- Ties one end of a small linear actuator to a fire nozzle. The same part serves the fixed barrel and the sliding sleeve.
- Datum: the nozzle's axis.
- Two M5 screws, on a 98 mm circle at +30° and −30°, hold it to a flat flange.
- The actuator's axis is parallel to the nozzle's, 72 mm out at 0°. Its end takes one M6 screw.
- A tube up to 86 mm across passes through the plane of the lug.
- Force: 500 N rated, 700 N peak, either way along the actuator.
- Spray and foam; hands reach here.
- 200 a year.

The actuator's pull tries to peel the lug off its flange, so bending sets the thickness. From the screws to the actuator is 29.6 mm, and 700 N gives 20.7 N m. Across the two screw holes about 33 mm of width is left. At 6 mm thick that makes some 105 MPa, well inside what 6061-T6 bears.

The outline is a taut band round the three holes: 13 mm radius at the actuator, 7 mm at each screw. An arc of 87 mm diameter is cut from the inner side and clears the 86 mm tube by 0.5 mm. It leaves 2.75 mm of metal beside each screw hole, the narrowest place.

Holes of 5.5 and 6.6 mm give the screws a little room to line the actuator up.

A flat plate needs only laser cutting. The edges are tumbled for the hands, and the part is anodised.

The part in OpenSCAD (millimetres):

```openscad
// Actuator lug.

$fn = 96;

NOZZLE_PCD = 98;
ACTUATOR_OUT = 72;
LUG_PLATE_T = 6;
CLEARANCE_5 = 5.5;
CLEARANCE_6 = 6.6;
eps = 0.01;

function polar(r, a) = [r * cos(a), r * sin(a)];

LUG_SCREWS = [for (a = [30, -30]) polar(NOZZLE_PCD / 2, a)];

module disc(d, at = [0, 0]) {
    translate(at) circle(d = d);
}

module hole(d, at) {
    translate([at[0], at[1], -eps]) cylinder(d = d, h = LUG_PLATE_T + 2 * eps);
}

module actuator_lug() {
    difference() {
        linear_extrude(LUG_PLATE_T)
            difference() {
                hull() {
                    for (p = LUG_SCREWS) disc(14, p);
                    disc(26, [ACTUATOR_OUT, 0]);
                }
                disc(87, $fn = 360);
            }
        for (p = LUG_SCREWS) hole(CLEARANCE_5, p);
        hole(CLEARANCE_6, [ACTUATOR_OUT, 0]);
    }
}

actuator_lug();
```
